An open ABS trough leads air from the dust box of a robot vacuum to its fan, and this part closes it from above for good. Seen from above, with the fan's axis as origin, the outside of the trough's rim runs through (-140.8, -66.8), (-5.2, -66.8), (-5.2, -18.8), (17.8, -18.8), (17.8, 17.8), (-27.8, 17.8), (-27.8, -44.6) and (-140.8, -44.6) mm. Outer corners have a 13.8 mm radius, the two at the far end 2.8 mm, and the two inner corners 1.2 mm. The rim is 1.2 mm wide. Along y = -44.6 it is missing from x = -136 to -46, where the air enters through an 8 mm high slot. A foam gasket round the slot seals against the dust box; above the slot it bears on this part's edge. Suction reaches 5 kPa. Leads pass overhead, so only 2.2 mm is free above the rim. Make 60,000 a year, airtight and never opened.

Since nobody opens the duct, I weld the lid on by ultrasound. That rules out screws and a gasket, and it asks for the trough's own material, ABS. The underside carries an energy director, without which the weld can't be relied on to be airtight: a ridge 0.3 mm high and 0.6 mm wide at its foot, along the middle of the rim and left out across the air slot. Its flanks lean by 45° toward a tip 0.04 mm wide. The model shows the lid as moulded, with its plate at the level of the rim and the ridge below that. The ridge melts away in the weld: its 0.6 × 0.3 − 0.28² = 0.10 mm² spreads over the 1.2 mm wide rim as a film less than 0.1 mm thick.

The lid is a flat plate 1.8 mm thick that ends flush with the rim and, with the weld's film under it, leaves at least 0.3 mm under the leads. The widest bay, over the fan, spans about 43 mm. At 5 kPa the bending stress there is roughly 0.3 × 0.005 × 43² / 1.8² = 0.9 MPa, so ribs aren't needed.

A lip 1.1 mm wide and 1 mm deep runs round the underside, 0.1 mm inside the trough's wall. It centres the lid before the weld, when the ridge still holds the lid 0.3 mm up and the lip reaches 0.7 mm into the trough, and keeps it from creeping during it. The lip also crosses the air slot and takes 1 mm of its 8 mm height, which I accept to keep the ring unbroken. With no undercuts, a plain two-plate mould does.

The model, in CadQuery:

```python
"""Duct lid. The origin is on the floor under the robot's centre: the fan's axis stands at x = 104, y = 69, and the trough's rim lies at z = 72."""

import math
import cadquery as cq

HOOD_X = (83, 100, 141)
FAN = (104, 69)
DUCT_Z = (52, 72)
DUCT_Y = (2, 24.6)
OUTLET_X = (-32, 58)
BOX_X = 72


def duct_plan(inset, start, end):
    """The duct's plan, extruded from z = start to z = end."""
    x0, x1, x2, x3 = OUTLET_X[0] - 5 + inset, BOX_X + 4 + inset, HOOD_X[1] - 1 - inset, FAN[0] + 18 - inset
    y0, y1, y2, y3 = DUCT_Y[0] + inset, DUCT_Y[1] - inset, FAN[1] - 19 + inset, FAN[1] + 18 - inset

    def at_corner(*corners):
        return lambda e: any(math.dist((e.Center().x, e.Center().y), corner) < 0.1 for corner in corners)

    return (
        cq.Workplane("XY")
        .workplane(offset=start)
        .polyline([(x0, y0), (x2, y0), (x2, y2), (x3, y2), (x3, y3), (x1, y3), (x1, y1), (x0, y1)])
        .close()
        .extrude(end - start)
        .edges("|Z").filter(at_corner((x2, y0), (x3, y2), (x3, y3), (x1, y3))).fillet(14 - inset)
        .edges("|Z").filter(at_corner((x0, y0), (x0, y1))).fillet(3 - inset)
        .edges("|Z").filter(at_corner((x2, y2), (x1, y1))).fillet(1 + inset)
    )


# the energy director, along the middle of the rim; it melts away in the weld
ridge = (
    duct_plan(0.5, DUCT_Z[1] - 0.3, DUCT_Z[1] + 1)
    .cut(duct_plan(1.1, DUCT_Z[1] - 0.3, DUCT_Z[1] + 1))
    .faces("<Z").edges().chamfer(0.28)
)
air_slot = (
    cq.Workplane("XY")
    .box(OUTLET_X[1] - OUTLET_X[0], 2, 3, centered=False)
    .translate((OUTLET_X[0], DUCT_Y[1] - 2, DUCT_Z[1] - 1))
)
ridge = ridge.cut(air_slot)  # the rim is missing at the air slot

lip = duct_plan(1.5, DUCT_Z[1] - 1, DUCT_Z[1]).cut(duct_plan(2.6, DUCT_Z[1] - 1, DUCT_Z[1]))
lid = duct_plan(0.2, DUCT_Z[1], DUCT_Z[1] + 1.8).union(lip).union(ridge)

result = lid
```
